- Part of the upper link that holds a screed's head upright. The link must be adjustable by 30 mm each way without unpinning it.
- Datum: the link's front pin; distances run along the link.
- From the front comes an M12 right-hand stud that ends at 175 mm. From the rear comes a rod with an M16 left-hand thread, 65 mm long, that starts at 402 mm. The part joins them.
- Room along the link: 60 to 460 mm, with a jam nut at each end of the part.
- Load: 2,400 N push or pull, when the wheels pull at their peak against a stuck blade.
- Adjusted on site by hand, with whatever bar is about.
- Wet concrete; 200 a year.

With opposite threads, one turn changes the length by 1.75 + 2.0 = 3.75 mm, and eight turns give the 30 mm.

The sleeve is 300 mm long. In mid setting it holds 35 mm of the stud and 38 mm of the rod. Eight turns out still leave 21 and 22 mm engaged. Eight turns in need 49 and 54 mm, so both ends are tapped 57 mm deep, in holes drilled to 65 mm.

Bright S355 bar of 25 mm leaves 4.5 mm of wall round the M16 thread. The section there is 290 mm², so 2,400 N gives 8 MPa. Wall and handling set the diameter, not strength. The middle stays solid, which saves deep drilling.

An 8 mm cross hole takes a bar for turning. It lies 90 mm from the M12 end, in solid metal beyond the drilled hole.

The model, in build123d:

```python
"""Top link sleeve. A turnbuckle: right-hand on the stud, left-hand on the rod. Eight turns each way give 30 mm, or 5.3 degrees of the head's pitch against the body; jam nuts lock it. z = 0 is the M12 end, which in mid setting lies 140 mm behind the link's front pin; z runs to the rear."""

from build123d import *

TAP_DRILL = {6: 5, 8: 6.8, 10: 8.5, 12: 10.2, 16: 14}
SLEEVE_L = 300
SLEEVE_D = 25
SLEEVE_TAP_L = 57
SLEEVE_DRILL_L = 65
LEFT_THREAD = 16
TOMMY_D, TOMMY_AT = 8, 90  # for the bar that turns the sleeve
TOP_THREAD = 12
X, Y, Z = Vector(1, 0, 0), Vector(0, 1, 0), Vector(0, 0, 1)


def outline(*corners):
    """A polygon through (x, y), or (x, y, r) for a round corner."""
    turn = sum(a[0] * b[1] - a[1] * b[0] for a, b in zip(corners, corners[1:] + corners[:1]))
    face = Face(Wire.make_polygon([(c[0], c[1], 0) for c in (corners if turn > 0 else corners[::-1])]))
    for c in corners:
        if len(c) > 2:
            face = face.fillet_2d(c[2], [face.vertices().sort_by_distance((c[0], c[1], 0))[0]])
    return face


def spun(*corners):
    """Half of a turned piece's section, as (diameter, z) or (diameter, z, chamfer), in the XZ plane."""
    points, ring = [], [Vector(c[0] / 2, c[1]) for c in corners]
    for k, (c, p) in enumerate(zip(corners, ring)):
        points += [p + (q - p).normalized() * c[2] for q in (ring[k - 1], ring[(k + 1) % len(ring)])] if len(c) > 2 else [p]
    return Plane.XZ * outline(*((p.X, p.Y) for p in points))


def at(point, way, across=None):
    """A place at point with its z along way."""
    return Plane(tuple(point), x_dir=across or (Y if abs(Vector(way).X) > 0.99 else X), z_dir=way).location


with BuildPart() as sleeve:
    revolve(spun((0, 0), (SLEEVE_D, 0, 2), (SLEEVE_D, SLEEVE_L, 1), (0, SLEEVE_L)), Axis.Z)
    for d, end in ((TOP_THREAD, at((0, 0, 0), -Z)), (LEFT_THREAD, Pos(0, 0, SLEEVE_L))):
        with Locations(end):
            Hole(d / 2, SLEEVE_TAP_L)
            Hole(TAP_DRILL[d] / 2, SLEEVE_DRILL_L)
    with Locations(at((0, 0, TOMMY_AT), Y)):
        Hole(TOMMY_D / 2)

result = sleeve.part
```
